- Lid of a filter basket in a pool robot. The owner lifts the full basket out by it, then takes it off to empty the basket.
- Datum: the basket's rim, centre, z up.
- At the rim the basket measures 219.6 × 48.6 mm outside and 214.6 × 43.6 inside, and narrows downward by 0.8 degrees a side. Each end wall has a window 26 mm wide, whose upper edge lies at z -12.
- The basket hangs in a deck opening that leaves 0.35 mm round it. At each end a notch, 12.7 wide, reaches 112.1 mm from the centre. The deck's top is at z -1.
- At least 20 mm is free above the rim.
- Load: basket, dirt and trapped water, about 20 N.
- Wet hands, no tools, chlorinated water.
- 40,000 a year.

Lifting and closing belong to one piece, so the cap needs a grip and a catch that carries 20 N. ABS is strong enough for the grip, but not for arms that are bent at every emptying.

The plate is 2 mm thick. A low rib under it fits inside the basket with 0.2 mm of room and keeps dirt from the joint. On top stands a hollow grip, 90 long, 12 wide and 14 mm above the rim, well within the free height.

At each end a 12 mm wide arm reaches down outside the basket, through the deck's notch. Its barb hooks 0.75 mm under the window's upper edge. The holding face is flat, so lifting can't release it; the owner bends the arms outward. Over the rim each arm bends by about 0.9 mm. At 1.6 mm thick and 12 mm long, that strains it by about 1.5 %. ABS stands about 1.8 % once, but only 1.1 % again and again. So the cap is moulded in polycarbonate, which stands about 2.4 % repeatedly and shrinks much like ABS.

A slot in the plate above each barb lets the mould form it without slides. For that the arm's inner face leans in, from 0.4 mm outside the rim at the plate to 0.3 mm at the barb, and the slot's outer edge lies at 0.4 mm too. A face that stood even 0.1 mm further out at the barb than at the plate would lock the steel that leaves upward through the slot.

The slot also leaves each arm hanging from a strip of plate 2 mm thick. Bending a firmly held arm takes about 15 N at the barb, or 180 Nmm at the plate, shared by the strip's two ends. If the plate ended flush with the arms, the strip would be only 1.6 mm wide and see nearly 80 MPa in shear, where even polycarbonate yields at about 35. So the plate reaches 2.4 mm past the arms along the whole of both ends, 1 mm above the deck; widened above the arms alone, it would leave the strip's ends at 1.6 mm. The strip is thus 4 mm wide and sees about 23 MPa.

The model, in CadQuery:

```python
"""Basket cap, moulded in polycarbonate."""

import math
import cadquery as cq

BASKET_X, BASKET_Y, BASKET_HEIGHT, BASKET_WALL, BASKET_DRAFT = 107.5, 22, 165, 2, 0.8
WINDOW_TO = 153
MESH_THICK = 0.5
LINED_WALL = BASKET_WALL + MESH_THICK / math.cos(math.radians(BASKET_DRAFT))
CAP_ARM, CAP_BARB = 12, 0.75


def slope(length, draft):
    return length * math.tan(math.radians(draft))


def pad(z, way, length, width, height, radius, draft):
    """A pad or pocket of length x width that narrows along way, up (1) or down (-1)."""
    less = slope(height, draft)
    base = cq.Sketch().rect(length, width).vertices().fillet(radius)
    end = cq.Sketch().rect(length - 2 * less, width - 2 * less).vertices().fillet(radius - less)
    return (
        cq.Workplane(cq.Plane((0, 0, z), (1, 0, 0), (0, 0, way)))
        .placeSketch(base, end.moved(cq.Location((0, 0, height))))
        .loft(ruled=True)
    )


x, y = (half + slope(BASKET_HEIGHT, BASKET_DRAFT) for half in (BASKET_X, BASKET_Y))
catch, tip = WINDOW_TO - BASKET_HEIGHT - 0.1, BASKET_X + slope(WINDOW_TO, BASKET_DRAFT) - CAP_BARB

slot_from, slot_to = tip - 1.2, x + 0.4
slot_mid = (slot_from + slot_to) / 2
slots = (
    cq.Workplane("XY")
    .pushPoints([(slot_mid, 0), (-slot_mid, 0)])
    .rect(slot_to - slot_from, CAP_ARM)
    .extrude(3)
)

cap = (
    cq.Workplane("XY")
    # past the arms, to strengthen the strips that they hang from
    .box(2 * (x + 4.4), 2 * y, BASKET_WALL, centered=(True, True, False))
    .edges("|Z")
    .fillet(6)
    .union(pad(1, -1, 2 * (x - LINED_WALL - 0.2), 2 * (y - LINED_WALL - 0.2), 5, 5, 2))
    .union(pad(1, 1, 90, 12, 13, 5, 2))
    .cut(pad(-4, 1, 2 * (x - LINED_WALL - 1.8), 2 * (y - LINED_WALL - 1.8), 4, 3.4, 2))
    .cut(pad(-1, 1, 86, 8, 13, 3, 2))
    .cut(slots)
)

# The arms' inner faces lean in toward the barbs, so that the mould's steel leaves through the slots
for end in (1, -1):
    arm = (
        cq.Workplane("XZ")
        .polyline([(end * u, v)
                   for u, v in ((x + 0.4, 0), (x + 0.3, catch), (tip, catch), (tip, catch - 0.8),
                                (x + 0.6, catch - 4), (x + 1.8, catch - 4), (x + 2, 0))])
        .close()
        .extrude(CAP_ARM / 2, both=True)
    )
    cap = cap.union(arm)

result = cap
```
